This part holds a swivel castor inside the leg of a low pallet truck, where height is very short.

- The leg is an open-topped steel channel, 152 mm wide inside, with its top 74 mm above the floor. The part spans from wall to wall.
- The castor's top plate is 74 × 74 mm, 3 mm thick, with clearance holes for M6 at 60 × 60 mm. It lies 68 mm above the floor and is fitted from below after coating.
- A fork comes down over the leg until its underside is 79 mm above the floor. Two rubber stops, 20 mm across and 5 mm high, stand on this part 30 mm either side of the middle and catch it.
- Worst load is 0.9 kN upward from the castor, whose wheels trail 28 mm in any direction.
- 400 a year.

Between the castor at 68 mm and the fork at 79 mm there are 11 mm, and the rubber stops take 5. That leaves 6 mm, all of which the plate uses.

It is laser-cut from S235, 80 × 152 mm, so that it fills the channel, is welded to both walls and covers the castor's 74 mm plate. Taken as simply supported, it sees 0.9 kN × 152 / 4 = 34 N m, plus 13 N m when the wheels trail sideways. Over a section modulus of 480 mm³ that is 97 MPa. A 4 mm plate would reach 219 MPa, too close to the 235 MPa yield.

Four M6 threads are tapped straight into the plate. Nuts on top would stand in the 5 mm that the fork closes to. The 6 mm of thread equals the screw's diameter, which is enough in steel.

The model, in OpenSCAD:

```openscad
// Castor bridge. z = 0 is its underside, 68 above the floor; x runs along the leg, y from wall to wall.

$fn = 96;

FRAME_T = 3;
PLATE_T = 6;
FORK_W = 180;
LEG_PLAY = 7; // all round the leg, for 3 of weld pull on the chassis and 3 on the fork
LEG_W = FORK_W - 2 * (FRAME_T + LEG_PLAY);
LEG_T = 4;
CASTOR_PITCH = 60;
CASTOR_BRIDGE_L = 80;

module rounded_rectangle(l, w, r) {
    offset(r) offset(delta = -r) square([l, w], center = true);
}

linear_extrude(PLATE_T)
    difference() {
        rounded_rectangle(CASTOR_BRIDGE_L, LEG_W - 2 * LEG_T, 1);
        for (x = [-1, 1], y = [-1, 1])
            translate([x, y] * CASTOR_PITCH / 2) circle(d = 6);
    }
```
